In a circuit breaker's toggle, a pair of links joins a cradle to the knee. Your task is one link that serves on both sides; we use 120,000 a year.

The link's two pin centres are 15.8 mm apart. At one end a hardened 3 mm roller, 5 mm long with 0.3 mm chamfers, passes through the 2 mm thick cradle and turns freely in it. At the other a hardened 4 mm pin forms the knee and turns freely in the next links. Nothing else keeps the roller from sliding out, and a loose knee pin would slide 0.25 mm and rub on the frame's side plates. The two links of the pair must move as one.

There is 1.9 mm of room for the link's thickness, between the cradle's face and a main spring. The link is pushed along its length, with about 260 N when the breaker is closed and up to 420 N in a fault. It snaps over at every operation, indoors, in a greased mechanism.

With 1.9 mm of room, 1.5 mm sheet leaves 0.4 mm to share between the cradle and the spring; 2 mm would not go in. S355 is strong enough and blanks cleanly, so the link is pierced and blanked, then zinc plated.

The pins turn in their other neighbours, so here they can be tight. Both holes are reamed 0.03 mm under the nominal pin size, 2.97 and 3.97 mm, and pressed on. That keeps the pins in and ties the pair together without heads or clips.

The outline is a plain slot shape 7.2 mm wide. It leaves 1.6 mm of metal round the larger hole, a little over one thickness, which a piercing die needs. Even if the whole 420 N crossed the section at that hole, it would give 420 / (3.23 × 1.5) = 87 MPa. The smaller pin crosses the cradle and 0.1 mm of play on each side of it, which leaves (5 - 2 - 0.2) / 2 = 1.4 mm in each link, 1.1 mm of it inside the chamfer. The pressure there is 420 / (2.97 × 1.1) = 129 MPa, well under the 355 MPa at which S355 yields.

The flat shape has no hand, so one blank serves both sides.

CAD program (OpenSCAD, mm):

```openscad
// Upper link.

$fn = 96;

PIN_D = 4;
THIN_PIN_D = 3;
SHEET = 1.5;
UPPER_LINK = 15.8;
LINK_W = 7.2;
PIN_SEAT = PIN_D - 0.03;
LINK_SEAT = THIN_PIN_D - 0.03;

module arm(length, width) {
    hull() {
        circle(d = width);
        translate([length, 0]) circle(d = width);
    }
}

linear_extrude(SHEET)
    difference() {
        arm(UPPER_LINK, LINK_W);
        circle(d = LINK_SEAT);
        translate([UPPER_LINK, 0]) circle(d = PIN_SEAT);
    }
```
